At the top of its travel a lifting block must meet a solid stop if the end switch fails. The stop sits on the end of a fixed upright post, 20 across with a 1 mm chamfer and an M6 thread in its end.

The block slides on that post. From above it has a recess 30 across and 14 deep, whose floor has a central hole of 26. That floor, in aluminium, is what should strike. The recess must pass freely over the stop on every stroke.

With the lift down, a plate lies 13 above the post's end, and stop and screw head must fit under it. The drive can push with 12 kN, shared by four posts that meet their stops together, so 3 kN here. We use 600 a year.

The stop must be wider than the 26 mm hole and narrower than the 30 mm recess. At 28 it has 1 mm of air all round in passing, and lands on a ring 1 mm wide. That ring has an area of 85 mm², so 3 kN presses with 35 MPa, which the aluminium bears without a mark.

The push arrives near the rim and is held by the screw head in the middle, about 5 from the axis, so the disc bends like a dish. At 6 thick, a cut across the middle carries 1.5 kN x 5.4 mm on 128 mm³, which is 63 MPa, and perhaps twice that at the edge of the hole. Stainless 304 yields at about 210, which that edge would pass at 4 thick. With a low M6 button head of 3.3, the stack is 9.3 high and fits under the plate.

The hole is 6.6. A plain disc needs nothing more than laser cutting from 6 mm sheet.

CAD program (build123d, mm):

```python
"""Stop washer."""

from build123d import *

STOP_WASHER_T = 6
CLEAR = {2: 2.1, 3: 3.4, 4: 4.5, 5: 5.5, 6: 6.6, 8: 9}
LOW = (Align.CENTER, Align.CENTER, Align.MIN)


def ring(outer, inner, high, edge=0):
    with BuildPart() as body:
        Cylinder(outer / 2, high, align=LOW)
        Hole(inner / 2)
        if edge:
            chamfer(body.edges().filter_by(GeomType.CIRCLE), edge)
    return body.part


STOP_BORE = 30  # the stop washer runs in it

with BuildPart() as washer:
    add(ring(STOP_BORE - 2, CLEAR[6], STOP_WASHER_T))

result = washer.part
```
